Please close the suction chamber (2.5 kPa) of a window robot. Millimetres from the robot's middle, z from the glass; ± means a twin half a turn round.

Below:
- 2 mm wall, top z 25.3: radius 36 about ±(74, 0), neck 42 wide; foam gasket 1.5 x 4.
- Bosses, top z 26.3, 6.9 deep for 2.9 screws: ±(79.8, 41.1), 9.5 long; shared with fan ±(35.6, 26.5), ±(41, -28); with drives ±(121.5, -16).
- 2.5 pins: (28, 32.5), (-26, -34).
- Floor, z 17.4 to 20: open to radius 30.8 about ±(74, 0), and to 1.9 beyond the wet outlets.

Above, standing at z 28.5:
- Fan: open underneath, so the cover is its floor; 1.6 walls round two half rounds, radius 35 about (5, 0) where y is above 0 and about (-5, 0) where it is below, and round ducts with outer corners ±(40, 0), ±(40, -12), ±(35.5, -23); turning neck 26.4 across at the middle; wet outlets ±(x 13 to 35.5, y -36.4 to -24.8), one corner cut, to leave through the floor at z 17.4.
- Drives: 20 mm bosses on ±(74, 0), each sealed on the plate by a foam ring 30 across; screws reaching 8 deep at ±(78.5, 25.6), ±(49.6, -8.9); 2.1 N m each.
- Sensor tube, bore 2.8, at (-45.5, -11).

50,000 yearly.

One ABS moulding can be lid, mounting plate and exhaust pipe together, which saves joints that could leak. The bosses and the drives' feet leave 2.2 mm for the plate.

Its rim covers the 4 mm gasket, which is squeezed by 0.5. All screws that pass through lie outside the gasket. The drives' inner screws fall inside the chamber, so their bosses hang down from the plate and end blind, with 1.2 of floor. At peak torque those two carry at most 2.1/(2 x 0.026) = 40 N each.

Two spouts with 1.6 walls take the wet air down to z 17.4, outside the chamber's wall. The fan's neck turns in a 27.4 hole with 0.5 clearance all round.

A round hole and a slot fit the two pins, so they locate without fighting each other. The pads at the cover's own two screws stand 1.2 higher, since a 9.5 screw through 2.2 alone would bottom in its 6.9 hole. A 3.2 nipple takes the tube.

The part in CadQuery (millimetres):

```python
"""Chamber cover."""

import math
import cadquery as cq

DISC_X = 74
WALL, THIN, DRAFT = 2, 1.6, 1
BOSS_D, PILOT_D, CLEAR_D, PILOT_DEPTH = 5.8, 2.3, 3.2, 8.6  # for 2.9 tapping screws


def polar(r, angle, centre=(0, 0)):
    return centre[0] + r * math.cos(math.radians(angle)), centre[1] + r * math.sin(math.radians(angle))


def opposite(places):
    """The places, and their twins half a turn round the robot's middle."""
    return [*places, *((-x, -y) for x, y in places)]


def at_discs(places):
    """Places given from the drive's axis at (74, 0), and their twins at the other drive."""
    return opposite([(DISC_X + x, y) for x, y in places])


ORIGIN = [(0, 0)]
DISCS = at_discs(ORIGIN)
FLOOR_Z = 17.4
CHAMBER_R = 36
CHAMBER_NECK = 21
GASKET_W = 4
COVER_Z, COVER_TOP, LUG_Z = 26.3, 28.5, 29.7
COVER_SCREWS, COVER_PINS, PIN_D = at_discs([polar(41.5, 82)]), [(28, 32.5), (-26, -34)], 2.5  # the pins locate the cover and the fan
NIPPLE, NIPPLE_D, NIPPLE_Z = (-45.5, -11), 3, 35
EYE_R = 12
PLATE_T = 1.2
VOLUTE_R = 35
VOLUTE_SHIFT = 5
OUTLET_X, OUTLET_Y, OUTLET_CHAMFER = (13, 35.5), (-36.4, -24.8), (10, 7.7)  # the near exhaust duct's way down through the chassis
FAN_SCREWS = opposite([(35.6, 26.5), (-41, 28)])
EYE_GAP = 0.5
BOX_EARS = [polar(26, 80), polar(26, 200), (47.5, -16)]
BEARING_BOSS_D = 20
COVER_T = COVER_TOP - COVER_Z


def at(z):
    return cq.Workplane("XY", origin=(0, 0, z))


def cones(places, d, z0, z1, draft=DRAFT):
    """Round bosses or core pins, d across at z0, that narrow toward z1."""
    h = abs(z1 - z0)
    solid = cq.Solid.makeCone(
        d / 2, d / 2 - h * math.tan(math.radians(draft)), h, cq.Vector(0, 0, z0), cq.Vector(0, 0, z1 - z0)
    )
    return cq.Workplane("XY").pushPoints(places).eachpoint(lambda loc: solid.moved(loc))


def both(body):
    return body.union(body.rotate((0, 0, 0), (0, 0, 1), 180))


def outlet(z0, grow=0):
    """The near exhaust outlet, from z0 down to the floor."""
    (x0, x1), (y0, y1) = OUTLET_X, OUTLET_Y
    outline = cq.Wire.makePolygon(
        [
            cq.Vector(x0, y0, z0),
            cq.Vector(x1, y0, z0),
            cq.Vector(x1, y1, z0),
            cq.Vector(x0 + OUTLET_CHAMFER[0], y1, z0),
            cq.Vector(x0, y1 - OUTLET_CHAMFER[1], z0),
        ],
        close=True,
    )
    outline = outline.fillet2D(2, outline.Vertices())
    if grow:
        outline = outline.offset2D(grow)[0]
    return at(z0).add(outline).toPending().extrude(FLOOR_Z - z0, taper=0.7)


SHARED_SCREWS = [*FAN_SCREWS, *at_discs(BOX_EARS[2:])]  # these pass through the cover into the chassis

# The chamber's outline
cover = (
    at(COVER_Z)
    .rect(2 * DISC_X, 2 * CHAMBER_NECK + GASKET_W)
    .extrude(COVER_T)
    .pushPoints(DISCS)
    .circle(CHAMBER_R + GASKET_W / 2)
    .extrude(COVER_T)
    .edges("|Z")
    .filter(lambda e: abs(e.Center().x) < DISC_X and abs(e.Center().y) > 1)
    .fillet(5 - GASKET_W / 2)
)

# The far half of the twin volute
r = VOLUTE_R + WALL
volute = (
    at(COVER_Z)
    .moveTo(VOLUTE_SHIFT + r, 0)
    .threePointArc((VOLUTE_SHIFT, r), (VOLUTE_SHIFT - r, 0))
    .close()
    .extrude(COVER_T)
)

# The duct from that half's mouth to the outlet
duct = (
    at(COVER_Z)
    .moveTo(OUTLET_X[0] - WALL, OUTLET_Y[0] - WALL)
    .rect(OUTLET_X[1] - OUTLET_X[0] + 2 * WALL, WALL - OUTLET_Y[0], centered=False)
    .extrude(COVER_T)
    .edges("|Z and <Y")
    .fillet(2 + WALL)
)

for half in (volute, duct):
    cover = cover.union(half).union(half.rotate((0, 0, 0), (0, 0, 1), 180))

# Round-ended lugs for the screws and pins
lugs = [*((p, (p[0], math.copysign(CHAMBER_NECK, p[1]))) for p in COVER_SCREWS + FAN_SCREWS + COVER_PINS), *zip(at_discs(BOX_EARS[2:]), DISCS)]
for a, b in lugs:
    angle = math.degrees(math.atan2(b[1] - a[1], b[0] - a[0]))
    cover = cover.union(
        at(COVER_Z)
        .center((a[0] + b[0]) / 2, (a[1] + b[1]) / 2)
        .slot2D(math.dist(a, b) + 8.4, 8.4, angle)
        .extrude(COVER_T)
    )

# Screw holes, and a hole and a slot for the chassis's two pins
way = math.degrees(math.atan2(COVER_PINS[0][1] - COVER_PINS[1][1], COVER_PINS[0][0] - COVER_PINS[1][0]))
cover = (
    cover.union(at(COVER_TOP).pushPoints(COVER_SCREWS).circle(6.8 / 2).extrude(LUG_Z - COVER_TOP))
    .copyWorkplane(at(LUG_Z))
    .pushPoints(COVER_SCREWS + SHARED_SCREWS)
    .hole(CLEAR_D)
    .pushPoints(COVER_PINS[:1])
    .hole(PIN_D + 0.12)
    .pushPoints(COVER_PINS[1:])
    .slot2D(PIN_D + 1, PIN_D + 0.12, way)
    .cutBlind(COVER_Z - LUG_Z)
)

# Openings for the bearing bosses, with a 0.3 chamfer at the mouth, and for the fan's eye
cover = (
    cover.copyWorkplane(at(COVER_TOP))
    .pushPoints(DISCS)
    .cskHole(BEARING_BOSS_D + 0.2, BEARING_BOSS_D + 0.8, 90)
    .pushPoints(ORIGIN)
    .hole(2 * (EYE_R + PLATE_T + EYE_GAP))
)

# Two spouts take the wet exhaust down through the chassis
cover = cover.union(both(outlet(COVER_Z, THIN))).cut(both(outlet(COVER_TOP)))

# The drives' bosses hang into the chamber, so that their holes are blind
ears = at_discs(BOX_EARS[:2])
cover = cover.union(cones(ears, BOSS_D + 0.2, COVER_Z, COVER_TOP - PILOT_DEPTH - 1.2))
cover = cover.cut(cones(ears, PILOT_D + 0.08, COVER_TOP, COVER_TOP - PILOT_DEPTH, 0.55))

# Nipple for the pressure tube
cover = cover.union(cones([NIPPLE], NIPPLE_D + 0.2, COVER_TOP, NIPPLE_Z))
cover = cover.cut(cones([NIPPLE], 1.3, COVER_Z, NIPPLE_Z, 0.55))

result = cover
```
